A gripper folds shirts with two of these, mirrored, and must pinch a single layer of cloth at its tips with about 8 N without marking it, yet wrap round firmer things. The datum is a pivot pin: x points away from the other finger, y to the tip. When shut, the plane between the fingers lies at x = −14.06, and fingers stay parallel as they move. A metal tang, 6 × 6 mm in section, stands at x = 6 to 12 and ends at y = 28, with M3 threads in its outer side at y = 14 and 23. A rubber strip, 1 mm thick and 19 wide, is bonded to the gripping face. The tip must reach at least 80 mm past the pin. We use 2,000 a year.

To wrap round things, the finger needs two flexible walls joined by ribs: push the inner wall, and the tip curls toward the load. I mould it in TPU of 98 Shore A, which bends without breaking and is gentle on cloth.

The inner wall is 2.2 mm thick. Twelve slots, 3.2 mm high and 5.7 apart, leave ribs that fan out toward the tip at y = 95. Both mould halves form them, with 0.7° of draft.

The whole inner face leans inward by 3.5°. At y = 30, with its strip, it just reaches the other finger's when shut, so the tips touch first and are sprung 65 × tan 3.5° = 4 mm each. At an estimated 2.4 N/mm that is 9.6 N, which leaves about 8 after play in the pivots; this is to be tested.

Slides form the tang's pocket and the two screw holes, with 3 mm of wall under the screw heads. The first three slots from the pin end at x = 4, which leaves 2 mm of wall beside the pocket. If the third slot's upper edge ran on to the outer wall, its end would slant past the pocket's corner and leave only about 0.6 mm there, which may not fill and can tear.

The part in CadQuery (millimetres):

```python
"""Finger. TPU of 98 Shore A: the tip gives way at 2.4 N a millimetre."""

import math
import cadquery as cq

CLEAR = {2: 2.4, 2.5: 2.9, 3: 3.4, 4: 4.5, 5: 5.5, 6: 6.6}
TONGUE_T = 6
TANG = (6, 12, 28)
FINGER_SCREWS = (14, 23)
FINGER_T = 20
FINGER = ((-13, 10), (4, 10), (10, 3), (15, 3), (15, 30), (10, 50), (1.5, 72), (-9.5, 95), (-13, 95))
TOE_IN, TOE_FROM = 3.5, FINGER[4][1]
FINGER_SLOTS, SLOT_FIRST, SLOT_PITCH, SLOT_H, SLOT_FAN, FINGER_WALL, MOULD_DRAFT = 12, 14.5, 5.7, 3.2, 3.6, 2.2, 0.7


def toed(x, y):
    """A point of a finger's blade, leant inward."""
    return x - (y - TOE_FROM) * math.tan(math.radians(TOE_IN)), y


def finger_slots():
    """The gaps between the ribs; they fan out toward the tip. The first three stop 2 short of the tang's pocket."""
    back, inner = FINGER[4:-1], FINGER[0][0] + FINGER_WALL

    def outer_end(y, slope):
        x = inner
        while x < min((a[0] + (b[0] - a[0]) * (y - a[1]) / (b[1] - a[1]) for a, b in zip(back, back[1:]))) - 1.2 * FINGER_WALL and (x < TANG[0] - 2 or y > TANG[2] + 4):
            x, y = x + 0.1, y + 0.1 * slope
        return toed(x, y) if y > TOE_FROM else (x, y)
    slots = []
    for k in range(FINGER_SLOTS):
        y, slope = SLOT_FIRST + k * SLOT_PITCH, math.tan(math.radians(k * SLOT_FAN))
        slots.append([toed(inner, y), outer_end(y, slope), outer_end(y + SLOT_H, slope), toed(inner, y + SLOT_H)])
    return slots


def finger_pocket():
    near, far, end = TANG
    return cq.Workplane("XY", origin=(near, -10, -TONGUE_T / 2)).box(far - near, end + 10.3, TONGUE_T, centered=False)


def finger_pins():
    start, end = TANG[1] - 0.5, FINGER[3][0] + 12
    return (
        cq.Workplane("YZ", origin=(start, 0, 0))
        .pushPoints([(y, 0) for y in FINGER_SCREWS])
        .circle(CLEAR[3] / 2)
        .extrude(end - start)
    )


def finger_blank():
    corners = [toed(*FINGER[0]), *FINGER[1:4], *(toed(*p) for p in FINGER[4:])]
    half = cq.Workplane("XY").polyline(corners).close().extrude(FINGER_T / 2, taper=MOULD_DRAFT)
    for slot in finger_slots():
        mouth = cq.Workplane("XY", origin=(0, 0, FINGER_T / 2)).polyline(slot).close()
        half = half.cut(mouth.extrude(-FINGER_T / 2, taper=MOULD_DRAFT))
    return half.mirror("XY", union=True)


result = finger_blank().cut(finger_pocket()).cut(finger_pins())
```
